This axle carries two wheels of a crane trolley that runs inside a track.

- Datum: middle of the trolley's steel blade, which is 12 mm thick with a reamed 12 mm hole. The axle stays still in it.
- On each side follow a loose 6 mm spacer, then a wheel on a ball bearing of 12 mm bore and 10 mm width, from 12 to 22 mm out.
- The wheels must not come off, and must come off easily for replacement.
- Room: the track's inner walls are 58 mm apart.
- Load: 305 N on each wheel, 17 mm from the datum; on an uneven track one wheel may take 610 N.
- Dry, dusty.
- 600 a year.

The bearing's bore fixes the diameter. I grind the axle to 11.97 mm, so that it slides into both blade and bearings by hand.

Bending is worst at the blade's face, 11 mm from the wheel's centre. With 610 N on one wheel that is 6.7 N m, or 40 MPa. C45 has plenty in hand, and its ground surface resists wear where rings are pushed on and off.

A plain pin can be ground over its whole length and goes in from either side, so it has no head, only a groove near each end for a 9 mm E-clip. The grooves start 22.3 mm from the middle, which gives the bearing 0.3 mm of play. They lie outside the wheels' load and see no bending. At 52 mm long the axle leaves 3 mm to each track wall. It is turned in a collet from both ends, with 0.5 mm chamfers, then ground and blackened.

The part in build123d (millimetres):

```python
"""Axle."""

from build123d import *

CUT = Mode.SUBTRACT
EDGE = 0.5  # lead-in chamfer on turned pieces
BLADE_T = 12
HUB_W = 10
AXLE_D = 11.97
AXLE_L = 52
COLLAR_L = 6
AXLE_CLIP = (9, 18.5, 1.1)  # DIN 6799: groove, outside, thickness
AXLE_GROOVE = BLADE_T / 2 + COLLAR_L + HUB_W + 0.3
d = AXLE_D
length = AXLE_L
groove_at = AXLE_GROOVE
clip = AXLE_CLIP

with BuildPart() as part:
    Cylinder(d / 2, length)
    chamfer(part.edges().filter_by(GeomType.CIRCLE), EDGE)
    with BuildSketch(Plane.XY.offset(groove_at), Plane.XY.offset(-groove_at - clip[2] - 0.1)):
        Circle(d)
        Circle(clip[0] / 2, mode=CUT)
    extrude(amount=clip[2] + 0.1, mode=CUT)

result = part.part
```
